On top of a robot's forearm, a 65 mm hose lies in a sprung loop and is drawn in and out. This part is the floor and the long sides of the box round it.

Datum: the forearm's axis at the elbow; x forward, y left.

- It lies on a flat plate and is clamped by four M10 screws at x = −166 and 208, y = ±40.
- Two upright end walls stand on it, held from below by M6 screws: at x = −309, y = 88 and 224; at x = 424, y = −38, 156 and 350.
- M8 screw tips may stand up through the plate at (250, −30), (285, 10), (235, 117) and (235, 233).
- The hose loop takes up y = −23 to 335.
- A hood closes the top, 125 mm above the plate, and the slanted corners.
- The springs push the front wall forward with up to 164 N.
- Dust, dripping adhesive. 1,000 a year.

Floor and two long sides can be one folded sheet. I take 3 mm 5052, which bends without cracking and is light on the forearm. It is laser cut, folded twice and powder coated; no press tool is needed.

The floor is about 750 mm long. The sides stand 468 mm apart over their outer faces, well clear of the hose, and rise 122.5 mm, so that the hood's 2 mm top rests just above them. The ends stay open, because the end walls and the hood close them. That keeps every fold straight and accessible to the brake.

The rear corners are cut off at a slant, where the loop is round anyway, and the front ones are cut a little. The floor has 11 mm holes for the M10 screws and 6.6 mm ones for the end walls. Four 9 mm holes let the M8 tips stand up without lifting the tray.

The model, in CadQuery:

```python
"""Box tray. x and y count from the brief's datum; z = 0 is the floor's underside, on the plate, 226 over the forearm's axis."""

import cadquery as cq

EDGE_BREAK = 0.3
CLEAR = {6: 6.6, 8: 9, 10: 11}
ARM_PADS = (-166, 208)
ARM_PAD_Y = 40
BOX_PLAN = ((-320, 60), (-156, -78), (402, -78), (430, -50), (430, 362), (402, 390), (-156, 390), (-320, 252))
TRAY_T = 3
HOOD_T = 2
BOX_H = 125
OUTLET_Y = 10
INLET_Y = 302

CLAMP_HOLES = (-58, 58)

BOX_MID = (OUTLET_Y + INLET_Y) / 2
PAD_SCREWS = [(x, s * ARM_PAD_Y) for x in ARM_PADS for s in (1, -1)]
BULKHEAD_T = 12
REAR_WALL_X, FRONT_WALL_X = BOX_PLAN[0][0] + 11, BOX_PLAN[3][0] - BULKHEAD_T / 2
REAR_WALL_SCREWS = [(REAR_WALL_X, BOX_MID + y) for y in (-68, 68)]
FRONT_WALL_SCREWS = [(FRONT_WALL_X, BOX_MID + y) for y in (-194, 0, 194)]
STRAP_SCREWS = [(250, -30), (285, 10)]
CARRIER_CLAMP = (235, 175)
CLAMP_SCREWS = [(CARRIER_CLAMP[0], CARRIER_CLAMP[1] + v) for v in CLAMP_HOLES]

(x0, y0), (x1, y1), (x2, _), (x3, y3), (_, y4), (_, y5), _, (_, y7) = BOX_PLAN
bend = 2 * TRAY_T
left, right = x1 + 2, x2 - 2
length = right - left
height = BOX_H - HOOD_T - bend - 0.5
outline = [
    (x0 + 3, y0 + 2),
    (left, y1 + bend),
    (right, y1 + bend),
    (x3, y3 + 5),
    (x3, y4 - 5),
    (right, y5 - bend),
    (left, y5 - bend),
    (x0 + 3, y7 - 2),
]

# The outline is broken on both sides, but not the edges where a bend joins.
floor = (
    cq.Workplane("XY")
    .polyline(outline)
    .close()
    .extrude(TRAY_T)
    .faces("|Z")
    .edges("not |X")
    .chamfer(EDGE_BREAK)
)
for points, d in (
    (PAD_SCREWS, CLEAR[10]),
    (REAR_WALL_SCREWS + FRONT_WALL_SCREWS, CLEAR[6]),
    (STRAP_SCREWS + CLAMP_SCREWS, CLEAR[8]),
):
    tools = cq.Workplane("XY").pushPoints(points).circle(d / 2).extrude(TRAY_T)
    floor = floor.cut(tools)

# A side flap and its bend
flap = (
    cq.Workplane("XY")
    .box(length, TRAY_T, height, centered=False)
    .faces("|Y")
    .edges("not <Z")
    .chamfer(EDGE_BREAK)
    .translate((left, y1, bend))
)
corner = (
    cq.Workplane("XZ", origin=(left, y1 + bend, 0))
    .rect(length, TRAY_T, centered=False)
    .revolve(90, (1, bend, 0), (0, bend, 0))
)
side = corner.union(flap)

result = floor.union(side).union(side.mirror("XZ", (0, BOX_MID, 0)))
```
